The drive and controls of an outdoor circuit breaker stand in a cabinet 1525 mm wide, 995 mm high and 585 mm deep, of which this part forms both side walls and the roof. It is closed by a back and a door frame, each 1.52 mm thick, and a floor 40 mm above the foot. Measured from the cabinet's front and foot, a closing spring of 240 mm diameter passes through the right wall at 296.6 mm and 625 mm; there the wall is clamped between the spring's 25.4 mm thick seat inside and the flange of its cylinder outside, by six M8 screws on a 434 mm circle. The spring's 19.9 kN stays in the seat and the drive's plates. On the left a removable panel gives access to the controls, held by M12 bolts at 85 and 550 mm, each at heights of 22 and 935 mm, and an M8 screw at 205 / 920 mm; lifting straps bolt to both walls with M8 at 352 mm and 922 mm. An M6 earth stud in the right wall, at 60 mm and 200 mm, takes the door's bond. It must keep out rain for 300 breakers a year.

Rain decides how the shell is divided. I fold both walls and the roof from one sheet, so the roof's two side edges, 582 mm long, are bends and not seams. Its long edges, 1525 mm at front and back, remain seams: door frame and back must be welded to them along the whole length, without gaps, or rain gets in there. The inside radius is 2 mm. The length of 582 mm leaves room for back and door frame within the cabinet's 585 mm.

The sheet is 1.52 mm DC01, laser-cut, folded, and painted after welding. It can be that thin because the closing spring pushes on its own seat. The right wall is only clamped between that seat and the cylinder's flange, which stiffen it round the opening. The spring's hole is 260 mm, 10 mm clear all round.

The left wall has a service opening of 390 x 770 mm with 20 mm corner radii. It stays inside the panel's four bolts and leaves a border for the gasket. The bolt holes are 14.9 mm, to centre M12 weld nuts, since a 1.52 mm wall can't hold a thread. Holes for the cylinder's six screws, the panel's M8 screw, the straps and an earth stud complete it.

CAD program (build123d, mm):

```python
"""Cabinet shell. Both sides and the roof; the origin is in the middle of the cabinet's foot."""

from math import atan2, cos, degrees, dist, radians, sin
from build123d import *

BEAM_W = 330
CLEAR = {4: 4.5, 5: 5.5, 6: 6.6, 8: 9, 10: 11, 12: 13.5, 16: 17.5, 20: 22, 24: 26}  # clearance holes
FLANGE_BOLTS = 6
LEVER_T = 19.05
FORK_BODY = 65
SHEET_T, SHEET_BEND = 1.52, 2
CABINET_LEFT = -560
CABINET_RIGHT = 965
CABINET_FRONT = -750
CABINET_H = 995
CABINET_BACK = -BEAM_W / 2
CABINET_W = CABINET_RIGHT - CABINET_LEFT
CABINET_DEEP = CABINET_BACK - CABINET_FRONT
CABINET_Y = (CABINET_BACK + CABINET_FRONT) / 2
PANEL_BOLTS = [(y, z) for y in (-200, -665) for z in (22, 935)]
PANEL_SCREW = (-545, 920)
STRAP_AT = (-398, 922)
CAN_PCD = 434
CAM_AT = (560, 625)
PLATE_T = 25.4
REAR_Y = CABINET_BACK - SHEET_T - PLATE_T
ABUTMENT_X = CABINET_RIGHT - SHEET_T - PLATE_T
THROW = 100
CONROD_L = 840
CONROD_DEPTH = 252
CAN_Y = REAR_Y - CONROD_DEPTH - LEVER_T / 2
SPRING_RECESS = 5
SPRING_SPIGOT = 12
CLOSING_SEAT, CLOSING_END = ABUTMENT_X + PLATE_T - SPRING_RECESS, CAM_AT[0] + THROW + CONROD_L + FORK_BODY + SPRING_SPIGOT
CLOSING_SPRING = dict(outer=240, wire=26, coils=8.5, free=775, fitted=CLOSING_END - CLOSING_SEAT)  # 8.7 to 19.9 kN, 2860 J
WALL_STUD = (-690, 200)
UP = (Align.CENTER, Align.CENTER, Align.MIN)
CUT = Mode.SUBTRACT


def polar(radius, angle, centre=(0, 0)):
    return centre[0] + radius * cos(radians(angle)), centre[1] + radius * sin(radians(angle))


def heading(a, b):
    return degrees(atan2(b[1] - a[1], b[0] - a[0]))


def bolt_circle(pcd, count=FLANGE_BOLTS, start=0, centre=(0, 0)):
    return [polar(pcd / 2, start + k * 360 / count, centre) for k in range(count)]


def toward(a, b, length):
    return polar(length, heading(a, b), a)


def outline(*corners, on=Plane.XY):
    """A polygon; a third number rounds that corner, or chamfers it if negative."""
    points = []
    for k, c in enumerate(corners):
        cut = len(c) > 2 and c[2] < 0
        points += [toward(c, corners[n % len(corners)], -c[2]) for n in (k - 1, k + 1)] if cut else [c[:2]]
    if sum(a[0] * b[1] - b[0] * a[1] for a, b in zip(points, points[1:] + points[:1])) < 0:
        points.reverse()
    with BuildSketch() as sketch:
        Polygon(*points, align=None)
        for radius in sorted({c[2] for c in corners if len(c) > 2 and c[2] > 0}):
            spots = [c[:2] for c in corners if c[2:] == (radius,)]
            fillet([v for v in sketch.vertices() if any(dist((v.X, v.Y), s) < 1e-4 for s in spots)], radius)
    return on * sketch.sketch


def rounded(length, width, radius, centre=(0, 0), z=0, rim=0):
    """A rectangle with round corners; with rim, a frame of that width."""
    with BuildSketch(Plane.XY.offset(z)) as sketch:
        with Locations(centre):
            RectangleRounded(length, width, radius)
            if rim:
                RectangleRounded(length - 2 * rim, width - 2 * rim, max(radius - rim, 0.5), mode=CUT)
    return sketch.sketch


def folded(path, t, radius, on=Plane.XY):
    """The section of a sheet with square bends; the metal lies left of the path."""
    ways = [((b[0] - a[0]) / dist(a, b), (b[1] - a[1]) / dist(a, b)) for a, b in zip(path, path[1:])]
    near, far = [], []
    for k, (x, y) in enumerate(path):
        legs = ways[max(k - 1, 0):k + 1]
        inner = (x - t * sum(w[1] for w in legs), y + t * sum(w[0] for w in legs))
        left = legs[0][0] * legs[-1][1] - legs[0][1] * legs[-1][0]
        near.append((x, y, radius + t * (left > 0)) if left else (x, y))
        far.append((*inner, radius + t * (left < 0)) if left else inner)
    return outline(*near, *far[::-1], on=on)


def rounds(d, z0, z1, places=((0, 0),), on=Plane.XY, mode=Mode.ADD):
    """Round bosses between two heights over a plane."""
    with Locations(*[on.location * Pos(x, y, min(z0, z1)) for x, y in places]):
        Cylinder(d / 2, abs(z1 - z0), align=UP, mode=mode)


def holes(d, z0, z1, places=((0, 0),), on=Plane.XY):
    rounds(d, z0, z1, places, on, CUT)


def about(origin, points):
    return [(x - origin[0], y - origin[1], *rest) for x, y, *rest in points]


half, origin = CABINET_W / 2, (CABINET_Y, 0)
can = (CAN_Y - CABINET_Y, CAM_AT[1])
with BuildPart() as part:
    extrude(folded([(half, 0), (half, CABINET_H), (-half, CABINET_H), (-half, 0)], SHEET_T, SHEET_BEND, Plane.XZ), CABINET_DEEP / 2 - SHEET_T, both=True)
    extrude(Plane.YZ * rounded(390, 770, 20, (20, 475)), -half, mode=CUT)  # service opening
    holes(14.9, 0, -half, about(origin, PANEL_BOLTS), Plane.YZ)
    holes(CLEAR[8], 0, -half, about(origin, [PANEL_SCREW]), Plane.YZ)
    holes(CLEAR[8], -half, half, about(origin, [STRAP_AT]), Plane.YZ)
    holes(6, 0, half, about(origin, [WALL_STUD]), Plane.YZ)
    holes(CLOSING_SPRING["outer"] + 20, 0, half, [can], Plane.YZ)
    holes(CLEAR[8], 0, half, bolt_circle(CAN_PCD, start=30, centre=can), Plane.YZ)

result = part.part
```
